This part holds a robot vacuum's floor roller (42 mm across, 155 long), lets it rise 7° and sink 2°, and leads dirt into a rubber bellows. From the roller's axis, 20 mm above the floor: open chassis seats for 7 mm pins lie 40 ahead and 3 below, 94 to 97.4 out; the drive bearing (13 x 5) starts 81.4 out, on the robot's right; the motor (10 mm boss, two M2.5 screws 16 apart) sits 32.9 ahead, 21.9 up; the idle end's 10 mm wide cap slides in from below. The bellows' cuff, 14.9 x 68.9 inside, lies 24 away, up and rearward at 45°, the chassis's slope 32.5; the cuff's middle sits 1 down that slope. A clip-on guard meets it 14 below, its front clips 40 off the middle; the bottom cover's face lies 9 below; a belt cover takes three 2.2 screws. Belt pull peaks at 14 N, sills push with 22 N; 50,000 a year.

Roller, motor and float must keep their places to one another, so one ABS moulding carries all three. Bearing seat and motor plate are in the same end wall, which fixes the belt's centre distance at 39.5 mm.

The tunnel clears the roller by about 0.8 mm at the sides and on top, close enough to carry dirt round. Its mouth opens on a 45° face. A collar with walls of 1.1 to 1.6 mm stands round it, about 14.8 x 68.9 mm outside once drafted. That is no larger than the bellows' cuff, so the rubber slips on without grip, and only the suction draws it tight.

Two arms, 2 mm thick, reach forward to hollow 7 mm pins. A 1.8 mm web ties them together and takes the knock of a sill; its two windows let the guard's front clips through. At 7° two fins meet the chassis's slope, and at 2° down two toes rest on the cover below, so neither bellows nor wires act as stops. A bead along front and rear gives the guard's clips their hold. Slides at both ends of the mould form pins, bosses and bearing seat.

CAD program (build123d, mm):

```python
"""Roller housing. +x is the robot's tail, -y its left, z = 0 the floor; the roller's axis lies at x = -18, z = 20."""

from math import acos, atan2, cos, degrees, hypot, radians, sin, sqrt, tan
from build123d import *

def polar(r, angle, at=(0, 0)):
    return at[0] + r * cos(radians(angle)), at[1] + r * sin(radians(angle))


def both(*places):
    """Each place on the left and on the right."""
    return [(x, side * y) for x, y in places for side in SIDES]


SIDES = (-1, 1)  # left, right
THIN = 1.8
DRAFT = 1
DEEP_DRAFT = 0.6
COVE = 1
ROOT = 0.6
SMALL_PILOT = 1.75
SMALL_BOSS = 4.6
SEAT_LAND = 2.9
BELLY = 11
BAY_Y = 94
SLOPE_UNDER = 48
SLOPE_FACET = 36
THROAT, THROAT_W, THROAT_L = -19, 66, 12  # z - x = -2 THROAT on the throat's axis
SPOUT_H = 2
SPOUT_WALL = 1.6
THROAT_OFF = 1
ROLLER = (-18, 20)
FLOAT_AT, FLOAT_PIN, FLOAT, FLOAT_SINKS = (-58, 17), 7, 7, 2  # the head rides on the floor, and can rise or sink so many degrees
TUNNEL_Y = 82
TUNNEL_FOOT = 6
LATCHES = {-1: 40, 1: 62}
LATCH_W = 12
ROLLER_MOTOR = polar(39.5, 146.3, ROLLER)
BELT_SCREWS = [(-31.5, 49.5), (-46, 17.5), (-1, 31)]


def rect(x0, x1, y0, y1, r=0):
    with BuildSketch() as outline:
        with Locations(((x0 + x1) / 2, (y0 + y1) / 2)):
            RectangleRounded(abs(x1 - x0), abs(y1 - y0), r) if r else Rectangle(abs(x1 - x0), abs(y1 - y0))
    return outline.sketch


def rects(places, length, width, r=0):
    return Sketch([rect(x - length / 2, x + length / 2, y - width / 2, y + width / 2, r).face() for x, y in places])


def discs(places, d):
    return Sketch([Face(Wire.make_circle(d / 2, Plane(origin=(*at, 0)))) for at in places])


def disc(d, at=(0, 0)):
    return discs([at], d)


def poly(*points, r=0):
    turn = sum(a[0] * b[1] - b[0] * a[1] for a, b in zip(points, points[1:] + points[:1]))
    with BuildSketch() as outline:
        Polygon(*(points if turn > 0 else points[::-1]), align=None)
        if r:
            fillet(outline.vertices(), r)
    return outline.sketch


def link(a, ra, b, rb=None):
    """Two circles and their outer tangents."""
    rb = rb or ra
    way, spread = degrees(atan2(b[1] - a[1], b[0] - a[0])), degrees(acos((ra - rb) / hypot(b[0] - a[0], b[1] - a[1])))
    with BuildSketch() as outline:
        with BuildLine():
            ThreePointArc(polar(ra, way + spread, a), polar(ra, way + 180, a), polar(ra, way - spread, a))
            Line(polar(ra, way - spread, a), polar(rb, way - spread, b))
            ThreePointArc(polar(rb, way - spread, b), polar(rb, way, b), polar(rb, way + spread, b))
            Line(polar(rb, way + spread, b), polar(ra, way + spread, a))
        make_face()
    return outline.sketch


def prisms(outline, z0, z1, angle=0, on=Plane.XY):
    """The outline from z0 to z1, drafted so that it narrows toward z1."""
    solids = []
    for face in outline.faces():
        solid = Solid.extrude(Pos(0, 0, z0) * face, (0, 0, z1 - z0))
        if angle:
            walls = [f for f in solid.faces() if abs(f.normal_at().Z) < 0.01]
            solid = solid.draft(walls, Plane(origin=(0, 0, z0), z_dir=(0, 0, z1 - z0)), angle)
        solids.append(on.location * solid)
    return solids


def pad(outline, z0, z1, angle=0, on=Plane.XY):
    add(prisms(outline, z0, z1, angle, on))


def pocket(outline, z0, z1, angle=0, on=Plane.XY):
    add(prisms(outline, z0, z1, angle, on), mode=Mode.SUBTRACT)


def corners(shape, z=None, hollow=True):
    """The sharp edges that lie in a shape's hollows, or those that stand out; with z, only those on that level."""
    sides = {}
    for face in shape.faces():
        for edge in face.edges():
            if z is None or all(abs((edge @ t).Z - z) < 0.001 for t in (0, 0.5, 1)):
                sides.setdefault(edge, []).append((face.normal_at(edge @ 0.5), edge % 0.5))
    turn = lambda one, other: one[0].cross(one[1]).dot(other[0]) * (1 if hollow else -1)
    return ShapeList(edge for edge, pair in sides.items() if len(pair) == 2 and turn(*pair) > 0.5)


def smoothed(solid, mouth, r):
    """A block or room with all its edges rounded, but for those of its open end at the level of mouth."""
    return solid.fillet(r, corners(solid, hollow=False) - corners(solid, mouth, False))


def turned(*profile, at=(0, 0), r=0):
    """An (r, z) profile revolved about an upright axis."""
    return Pos(*at) * Solid.revolve(Plane.XZ.location * poly(*profile, r=r).face(), 360, Axis.Z)


def bearing_seat(d, mouth, floor, play=-0.06):
    """A tapered lead-in, then a straight land; about the z axis."""
    land = floor + (SEAT_LAND if mouth > floor else -SEAT_LAND)
    return turned((0, mouth), (d / 2 + 0.3, mouth), ((d + play) / 2, land), ((d + play) / 2, floor), (0, floor))


SIDE = Plane(origin=(0, 0, 0), x_dir=(1, 0, 0), z_dir=(0, -1, 0))  # outlines in (x, z); its own z is -y
END = Plane.YZ  # outlines in (y, z); its own z is x
SLOPE = Plane(origin=(THROAT, 0, -THROAT), x_dir=(1, 0, -1), z_dir=(1, 0, 1))  # its own z is the throat's axis
ROOT2 = sqrt(2)
BEAD_Z = 17


def tunnel_section(half):
    """Half of the roller tunnel's section, as (distance from the roller's axis, z), made whole."""
    return poly(*[(ROLLER[0] + u, z) for u, z in half], *[(ROLLER[0] - u, z) for u, z in half[::-1]])


def tunnel_room():
    facet = SLOPE_FACET - ROLLER[0] - THIN * ROOT2
    section = tunnel_section([(22.1, 0), (21.6, facet - 21.6), (facet - 41.8, 41.8)])
    return smoothed(prisms(section, -100, 100, on=SIDE)[0] & prisms(rect(-60, 20, THIN - TUNNEL_Y, TUNNEL_Y - THIN), TUNNEL_FOOT, 50, DEEP_DRAFT)[0], TUNNEL_FOOT, COVE)


def cap_slot(play):
    return link(ROLLER, 5 + play, (ROLLER[0], 0)) & rect(-60, 20, TUNNEL_FOOT - play, 50)


def cheek_drafts():
    """The arms' and the motor plate's inner faces lean outward, but for a land under each motor screw."""
    (a, _), (b, _) = sorted(ROLLER_MOTOR_SCREWS)
    inner, parting = TUNNEL_Y - 2, BEAD_Z + 1
    wedge = lambda side, z: poly((side * inner, parting), (side * (inner + abs(z - parting) / 90), z), (side * (inner - 0.5), z))
    spans = [(-1, 60, -70, 0), (1, 60, -70, a - 1.6), (1, 60, a + 1.6, b - 1.6), (1, 60, b + 1.6, 0), (-1, 8, -70, -40), (1, 8, -70, -40)]
    return [prisms(wedge(side, z), x0, x1, on=END)[0] for side, z, x0, x1 in spans]


def throat_plan(slope, grow):
    """The dirt's passage seen from above, where it crosses the face x + z = slope."""
    return rects([(THROAT + slope / 2 + THROAT_OFF / ROOT2, 0)], (THROAT_L + 2 * grow) / ROOT2, THROAT_W + 2 * grow, (1 + grow) / ROOT2)


def spout(grow):
    """The housing's mouth, or the upright collar round it that keeps the throat open."""
    foot = SLOPE_FACET / ROOT2 - (0.5 if grow else 4)
    return prisms(throat_plan(SLOPE_FACET, grow), 24, 50, DEEP_DRAFT)[0] & prisms(rects([(0, 0)], 40, 100), foot, SLOPE_FACET / ROOT2 + SPOUT_H, on=SLOPE)[0]


ROLLER_MOTOR_SCREWS = [polar(8, 56.3 + a, ROLLER_MOTOR) for a in (0, 180)]

facet, top = SLOPE_FACET - ROLLER[0], 43.6
toe = BELLY + (-46.2 - FLOAT_AT[0]) * tan(radians(FLOAT_SINKS))  # it meets the bottom cover when the head hangs free
arm = link(FLOAT_AT, 5, (-40, 20), 7) + poly((-52, 15), (-49, toe), (-46.2, toe), (-41, 16))
with BuildPart() as housing:
    for side in SIDES:
        pad(arm, side * (TUNNEL_Y - 2), side * TUNNEL_Y, on=SIDE)
        pad(disc(FLOAT_PIN, FLOAT_AT), side * (BAY_Y + 3.2), side * TUNNEL_Y, -DEEP_DRAFT, SIDE)
    # the drive end: motor plate, bearing boss, bosses for the belt cover
    pad(link(ROLLER_MOTOR, 13.4, ROLLER, 13.4) + link(BELT_SCREWS[0], 3, (-35, 38), 5.5), 2 - TUNNEL_Y, -TUNNEL_Y, on=SIDE)
    add(cheek_drafts(), mode=Mode.SUBTRACT)
    half = [(23.6, TUNNEL_FOOT), (23.8, BEAD_Z), (24.7, BEAD_Z + 1), (24.7, BEAD_Z + 2), (23.6, BEAD_Z + 3.1), (23.4, facet - 23.4), (facet - top, top)]
    pad(tunnel_section(half), -TUNNEL_Y, TUNNEL_Y, on=SIDE)
    # a web between the arms takes the knock of a sill; its two windows pass the guard's front latches only
    pad(rect(FLOAT_AT[0] - 3, ROLLER[0] - 23, 1 - TUNNEL_Y, TUNNEL_Y - 1) - rects(both((ROLLER[0] - 25, LATCHES[-1])), 8, LATCH_W + 2), BEAD_Z + 1, BEAD_Z + 1 + THIN)
    add(spout(SPOUT_WALL))
    pad(disc(16.4, ROLLER), -TUNNEL_Y, -TUNNEL_Y - 4.4, DRAFT, SIDE)
    pad(discs(BELT_SCREWS, SMALL_BOSS), -TUNNEL_Y - 5, -TUNNEL_Y, -DEEP_DRAFT, SIDE)
    fillet(corners(housing.part).filter_by(GeomType.CIRCLE).filter_by(lambda edge: edge.is_closed), ROOT)
    add(tunnel_room(), mode=Mode.SUBTRACT)
    pocket(discs(BELT_SCREWS, SMALL_PILOT), -TUNNEL_Y - 5, -TUNNEL_Y + 0.6, on=SIDE)
    add(SIDE.location * Pos(*ROLLER) * bearing_seat(13, -TUNNEL_Y - 4.4, 0.6 - TUNNEL_Y), mode=Mode.SUBTRACT)
    pocket(disc(10.4, ROLLER), -TUNNEL_Y, -TUNNEL_Y + 3, on=SIDE)
    pocket(disc(10.2, ROLLER_MOTOR), -TUNNEL_Y, -TUNNEL_Y + 2, on=SIDE)
    pocket(discs(ROLLER_MOTOR_SCREWS, 2.7), -TUNNEL_Y, -TUNNEL_Y + 2, on=SIDE)
    pocket(cap_slot(0.1), TUNNEL_Y - 3, TUNNEL_Y, on=SIDE)
    for side in SIDES:
        pocket(disc(3.2, FLOAT_AT), side * (BAY_Y + 4), side * (TUNNEL_Y + 0.5), DEEP_DRAFT, SIDE)
    add(spout(0), mode=Mode.SUBTRACT)
    # two fins that meet the chassis's slope at the end of the float
    fin_x, turn = 4, radians(FLOAT)
    fin_z = FLOAT_AT[1] + (SLOPE_UNDER - sum(FLOAT_AT) - (fin_x - FLOAT_AT[0]) * (cos(turn) + sin(turn))) / (cos(turn) - sin(turn))
    add([fin - tunnel_room() for fin in prisms(rects(both((fin_x - 3, 60)), 6, 1.3), fin_z, SLOPE_FACET - fin_x - 1, -DEEP_DRAFT)])

result = housing.part
```
